Two of these arms, 400,000 a year, carry motors on a folding quadcopter; its two mirror-image arms must look different. With the hinge on z and x outward, its post is 5.3 mm across at the top, 5.45 mm at the foot, and leaves z 2.65 to 10.25 free. The motor stands at (76, -7.5) on a foot 16.6 mm across, with three fixing points on a 6 mm radius. Its three wires end in a plug of 5.8 x 2.9 mm, which must pass from the motor to beside the hinge unseen. The arm turns 114° between fixed walls, which in its own frame lie at y -12.3 when it is open and at y -2.7 when it is folded. A sprung rib with 45° faces and its tip at z 2.9 points at the hinge from -152° when open and 94° when folded; unbent, its crest is 3.85 mm from the axis. The arm sees 0.53 N of lift, 5.6 N mm of motor torque that tends to fold it, and 2.2 N from hard landings.

Wires must hide inside and the mould should pull straight, so the arm is an ABS channel open below, to be closed by a cover. Its walls are 1.0 mm. Between root and pod the beam tapers from 10.5 x 10.8 mm to 9.7 x 8.1 mm, following the bending moment, which reaches 2.2 x 77 = 170 N mm at the hinge in a landing. The root is only 7.5 mm deep, but its two 2.0 mm sides alone keep the stress to 170 / (2 x 2.0 x 7.5² / 6) = 4.5 N/mm², about a tenth of ABS's strength. Small ribs inside the walls key into the cover and resist twist.

The root's sides are 2.0 mm thick because they strike the stops. The eye, 9.2 mm across, has two notches in a cam 2 mm high. They lie slightly aside of the rib, which stays bent by 0.25 mm and presses the arm on its stop against the motor's torque. Above the cam the eye is cut back, so the spring can bend along its whole length.

Windows of at least 6.4 x 3.3 mm pass the plug. Two pips on top mark the hand.

The model, in CadQuery:

```python
"""Arm B."""

import math
import cadquery as cq

DRAFT = 1.0
COVE_R, RIB_R = 0.55, 0.3                   # inside corners between walls, and at the roots of ribs
SOFT_R = 0.5
PILOT_D = 1.1
CLEAR_D = 1.6
BOSS_D = 3.2
SHORT = 4
SEAT = 1.0                                  # plastic under a screw's head
FOLD = 114
ARM_L, CRANK = 76, 7.5
ARM_WALL, ROOT_WALL = 1.0, 2.0              # the root's sides bear on the stops
ROOT_Z0, ROOT_Z1, ROOT_W = 2.7, 10.2, 9.6
EYE_R, POST_D, EYE_PLAY = 4.6, 5.3, 0.1     # the post at its top; play across and along it
NECK_ANGLES = (140, 310)                    # where the neck leaves the eye
BEAM_W, BEAM_H, BEAM_R = (10.8, 9.6), (11.5, 7.9), 1.9   # widths, and heights of the top over z = 0, at the root and at the pod
CHEVRON = [(18.5, 1), (13, 7.5), (16, 14)]
RAMP = (19, 23.5)
POD_D, POD_H, POD_DROP = 19.5, 8.2, 1.5     # the pod hangs a little below the beam
PIP_D, PIP_H, PIP_PITCH = 1.4, 0.25, 2.6
POD_DECK = (3.4, 4.4)
COVER_T = 1.0
COVER_SCREWS = [(13.5, ROOT_Z0), (36, 0), (59, 0)]
COVER_KEYS, KEY = (26.5, 31.5, 41.5, 47.5, 53.5), 1.0
CUP_H = 1.3
DETENT_ANGLE, DETENT_DEPTH, CAM_H = 152, 0.75, 2        # the notched cam is the foot of the eye
DETENT_FLANK, PRELOAD = 45, 0.25            # at either stop the notch's flank keeps the tongue bent this far
TONGUE_Z = (ROOT_Z0 + 0.2, 18)
WIRE_ANGLE = 50
WIRE_R = 4.1
PLUG_WAY = (6.4, 3.3)                       # windows that pass the motor's plug
BASE_D, MOTOR_SCREW_R = 16.6, 6


def tan(degrees):
    return math.tan(math.radians(degrees))


def polar(r, degrees):
    return r * math.cos(math.radians(degrees)), r * math.sin(math.radians(degrees))


def turned(corners, degrees, to=(0, 0)):
    c, s = polar(1, degrees)
    return [(to[0] + x * c - y * s, to[1] + x * s + y * c, *r) for x, y, *r in corners]


def both_sides(half):
    return half + [(x, -y, r) for x, y, r in reversed(half) if y]


def oblong(x0, x1, y0, y1, r=0):
    return [(x1, y0, r), (x1, y1, r), (x0, y1, r), (x0, y0, r)]


def outline(corners, z=0, inset=0):
    """A closed wire through corners (x, y, radius), moved inward by inset."""
    spots = [cq.Vector(c[0], c[1], z) for c in corners]
    hand = math.copysign(1, sum(a.cross(b).z for a, b in zip(spots, spots[1:] + spots[:1])))
    bends = []
    for k, corner in enumerate(corners):
        come, go = (spots[k] - spots[k - 1]).normalized(), (spots[(k + 1) % len(spots)] - spots[k]).normalized()
        turn = math.atan2(come.cross(go).z, come.dot(go))
        left = cq.Vector(0, 0, 1).cross(come + go).normalized()
        tip = spots[k] + left * (hand * inset / math.cos(turn / 2))
        r = max(corner[2] - inset * hand * math.copysign(1, turn), 0.2) if len(corner) > 2 and corner[2] else 0
        run = r * math.tan(abs(turn) / 2)
        bends.append((tip - come * run, tip + left * math.copysign(r / math.cos(turn / 2) - r, turn), tip + go * run, r))
    edges = []
    for (start, middle, end, r), following in zip(bends, bends[1:] + bends[:1]):
        if r:
            edges.append(cq.Edge.makeThreePointArc(start, middle, end))
        if (following[0] - end).Length > 1e-6:
            edges.append(cq.Edge.makeLine(end, following[0]))
    return cq.Wire.assembleEdges(edges)


def tapered(corners, z0, z1, draft=DRAFT, true_at=None, inset=0):
    """A drafted extrusion that has its outline at z0 (or true_at) and narrows toward z1."""
    lean = math.copysign(1, z1 - z0) * tan(draft)
    start = z0 if true_at is None else true_at
    wires = [outline(corners, z, inset + (z - start) * lean) for z in sorted((z0, z1))]
    return cq.Workplane(obj=cq.Solid.makeLoft(wires, True))


def pin(at, d, z0, z1, draft=0.6):
    """A round boss or core pin, d across at z0, that narrows toward z1."""
    foot, way = cq.Vector(at[0], at[1], z0), cq.Vector(0, 0, math.copysign(1, z1 - z0))
    height = abs(z1 - z0)
    if draft:
        return cq.Workplane(obj=cq.Solid.makeCone(d / 2, d / 2 - height * tan(draft), height, foot, way))
    return cq.Workplane(obj=cq.Solid.makeCylinder(d / 2, height, foot, way))


def across(profile):
    """A side profile (x, z), extruded across the body."""
    return cq.Workplane("XZ").polyline(profile).close().extrude(60, both=True)


def creases(part, where, inward=True):
    """The edges at which a part's faces turn inward, or outward, by more than 30 degrees; where picks them by their middles."""
    body = part.val()

    def turns(edge):
        at = edge.positionAt(0.5)
        if not where(at):
            return False
        normals = [face.normalAt(at).normalized() for face in edge.ancestors(body, "Face").Faces()]
        if len(normals) < 2 or normals[0].getAngle(normals[1]) <= math.radians(30):
            return False
        # Beside an inward crease this point lies in the material, beside an outward one in the air
        return body.isInside(at + (normals[0] - normals[1]) * 0.01) == inward

    return part.edges().filter(turns)


def coved(room, where, r=COVE_R):
    """A room with its ridges rounded, so that the walls round it meet in a radius."""
    return creases(room, where, inward=False).fillet(r)


def near(at, spots, reach):
    """True within reach of one of the spots, seen from above."""
    return any(math.hypot(at.x - x, at.y - y) < reach for x, y in spots)


def pips(count, x, y, z):
    """A row of pips on a face that lies at z."""
    return [pin((x, y + (n - (count - 1) / 2) * PIP_PITCH), PIP_D + 0.2, z - 0.5, z + PIP_H, 10) for n in range(count)]


def vee(aside=0, r=0.5, reach=1.2):
    """The detent's rib or notch; it points at the hinge from the x axis."""
    crest = EYE_R - DETENT_DEPTH
    apex = crest + r - r / polar(1, DETENT_FLANK)[0]
    half = (crest + reach - apex) / tan(DETENT_FLANK)
    return [(apex, aside, r), (crest + reach, aside - half, 0), (crest + reach, aside + half, 0)]


ROOT_IN, ROOT_OUT = CRANK - ROOT_W / 2, CRANK + ROOT_W / 2
ROOT_END = RAMP[0] + 3


def neck(angle, y, r):
    """The corner at which the eye's tangent at that angle meets the side of the root."""
    c, s = polar(1, angle)
    return (EYE_R - y * s) / c, y, r


def root_plan(end=ROOT_END):
    a, b = NECK_ANGLES
    eye = [(*polar(EYE_R / polar(1, (b - a) / 4)[0], a + (b - a) * part), EYE_R) for part in (0.25, 0.75)]
    return [(end, ROOT_IN, 0), (end, ROOT_OUT, 0), neck(a, ROOT_OUT, 3), *eye, neck(b, ROOT_IN, 7)]


def beam_plan(start):
    half = [(ARM_L - 2.5, 8.6, 0), (ARM_L - 10, BEAM_W[1] / 2, 8), (start, BEAM_W[0] / 2, 0)]
    return [(x, CRANK + y, r) for x, y, r in both_sides(half)]


def under_arm():
    return across([(-30, -50), (120, -50), (120, -POD_DROP), (ARM_L - 8, -POD_DROP), (ARM_L - 13, 0), (RAMP[1], 0), (RAMP[0], ROOT_Z0), (-30, ROOT_Z0)])


def over_beam(drop=0):
    slope = (BEAM_H[1] - BEAM_H[0]) / (ARM_L - POD_D / 2 - CHEVRON[1][0])
    return across([(0, 20), *[(x, BEAM_H[0] - drop + (x - CHEVRON[1][0]) * slope) for x in (0, 90)], (90, 20)])


def root_room():
    """The channel between the root's thick sides, up to the eye."""
    channel = tapered(root_plan(ROOT_END + 5), -2, ROOT_Z1 - ARM_WALL, true_at=ROOT_Z0, inset=ROOT_WALL)
    return channel.cut(tapered(turned(oblong(-12, POST_D / 2 + ARM_WALL + 0.1, -12, 12), WIRE_ANGLE), 12, -4))


def arm_room():
    """The wire channel and the space under the pod's deck."""
    return (
        tapered(beam_plan(ROOT_END), -3, 12, true_at=0, inset=ARM_WALL)
        .cut(over_beam(ARM_WALL))
        .cut(pin((ARM_L, CRANK), POD_D - 0.2, POD_DECK[0], 13, 0.6))
        .union(root_room())
        .union(pin((ARM_L, CRANK), POD_D - 2 * ARM_WALL, -POD_DROP - 0.5, POD_DECK[0], DRAFT))
    )


def lead_slot():
    """The motor's plug goes down through the pod's deck."""
    length, width = PLUG_WAY
    return tapered(oblong(ARM_L - 12, ARM_L - 7.7 + width, CRANK - length / 2, CRANK + length / 2, 0.4), 0, BEAM_H[1] - ARM_WALL, 0.55, POD_DECK[1])


def lead_window():
    """The plan of the window through which the plug comes up beside the eye."""
    length, width = PLUG_WAY
    return turned(oblong(WIRE_R - 0.4, WIRE_R - 0.4 + length, -width / 2, width / 2, 0.4), WIRE_ANGLE)


def eye_bore():
    return pin((0, 0), POST_D + EYE_PLAY + 2 * (ROOT_Z1 - ROOT_Z0 + 1) * tan(0.55), ROOT_Z0 - 1, ROOT_Z1 + 1, 0.55)


def keys():
    """Ribs in the arm's sides: they close the channel into a box against twisting."""
    ribs = []
    for x in COVER_KEYS:
        wall = (BEAM_W[0] + (BEAM_W[1] - BEAM_W[0]) * (x - CHEVRON[1][0]) / (ARM_L - POD_D / 2 - CHEVRON[1][0])) / 2 - ARM_WALL
        ribs += [oblong(x - KEY / 2, x + KEY / 2, *sorted(CRANK + side * y for y in (wall - KEY, wall + 0.1))) for side in (1, -1)]
    return [tapered(rib, 0, BEAM_H[0], -0.55).cut(over_beam(ARM_WALL - 0.1)) for rib in ribs]


def eye_relief():
    """Above its cam the eye is cut back, so that the tongue bends over its whole length."""
    r = EYE_R - DETENT_DEPTH - 0.15
    ends = [turned([(r, side * 20, 0)], DETENT_ANGLE + angle)[0] for side, angle in ((1, FOLD), (-1, 0))]
    kept = [(*polar(r / polar(1, FOLD / 2)[0], DETENT_ANGLE + FOLD / 2), r), *ends]
    return pin((0, 0), 2 * EYE_R + 5, ROOT_Z0 + CAM_H, ROOT_Z1 + 1, 0).cut(tapered(kept, ROOT_Z0 + CAM_H - 1, ROOT_Z1 + 2, 0.55))


MOTOR_SCREWS = [polar(MOTOR_SCREW_R, a) for a in (0, 120, 240)]

beam = tapered(beam_plan(CHEVRON[1][0] - 3), -3, 13, true_at=0).cut(over_beam())
beam = beam.faces(">Z").edges().filter(lambda e: e.BoundingBox().xlen > 0.5).fillet(BEAM_R)
chevron = [*CHEVRON, (90, 24), (90, -9)]
beam = beam.intersect(
    tapered(chevron, -4, ROOT_Z1 - 0.3, 2, ROOT_Z1 - 0.3).union(tapered(chevron, ROOT_Z1 - 0.3, 13, 35))
)

arm = (
    tapered(root_plan(), ROOT_Z0 - 0.5, ROOT_Z1, true_at=ROOT_Z0)
    .faces(">Z").edges().fillet(0.4)
    .union(beam)
    .union(pin((ARM_L, CRANK), POD_D, -POD_DROP - 0.5, POD_H, DRAFT))
    .cut(under_arm())
)
arm = arm.faces("<Z").edges().filter(lambda e: e.BoundingBox().xlen > 0.5).fillet(SOFT_R)
arm = arm.cut(coved(arm_room(), lambda at: at.z > 0)).cut(eye_bore()).cut(lead_slot())

# Seat of the motor
arm = arm.cut(pin((ARM_L, CRANK), BASE_D + 0.3, POD_H + 1, POD_DECK[1], DRAFT))
arm = arm.cut(cq.Workplane(origin=(ARM_L, CRANK, POD_DECK[1])).circle(2.7).extrude(20, both=True))
arm = arm.cut(cq.Workplane(origin=(ARM_L, CRANK, POD_DECK[1])).pushPoints(MOTOR_SCREWS).circle(CLEAR_D / 2).extrude(20, both=True))

# Bosses and rests for the cover
for x, z in COVER_SCREWS:
    arm = arm.union(pin((x, CRANK), BOSS_D - 0.2, z + CUP_H + SEAT, ROOT_Z1 - 0.5, -0.6).cut(over_beam(0.5)))
    arm = arm.cut(pin((x, CRANK), PILOT_D, z + CUP_H + SEAT, z + CUP_H + SHORT + 0.6, 0))
for rib in keys():
    arm = arm.union(rib)
arm = creases(arm, lambda at: any(abs(at.x - x) < KEY for x in COVER_KEYS)).fillet(RIB_R)
bosses = [(x, CRANK) for x, _ in COVER_SCREWS]
arm = creases(arm, lambda at: near(at, bosses, BOSS_D / 2 + 0.1) and not near(at, bosses, PILOT_D) and at.z < ROOT_Z1 - 0.5).fillet(RIB_R)
for angle in (90, 150):
    arm = arm.union(tapered(turned(oblong(7.4, 9.1, -0.45, 0.45), angle, (ARM_L, CRANK)), COVER_T - POD_DROP, POD_DECK[0] + 0.3, -0.6))
arm = arm.cut(tapered(lead_window(), ROOT_Z1 - ARM_WALL - 0.5, ROOT_Z1 + 1, 0)).cut(eye_relief())

# Notches for the open and the folded arm lie aside of the rib, which so presses the arm on its stop against the motor's torque.
for angle, way in ((0, -1), (FOLD, 1)):
    notch = turned(vee(way * PRELOAD / tan(DETENT_FLANK)), DETENT_ANGLE + angle)
    arm = arm.cut(tapered(notch, ROOT_Z0 - 0.5, ROOT_Z0 + CAM_H + 0.5, -0.55, TONGUE_Z[0]))

for pip in pips(2, ARM_L - POD_D / 2 - 3, CRANK, BEAM_H[1] + 0.2):
    arm = arm.union(pip)

result = arm.mirror("XZ")
```
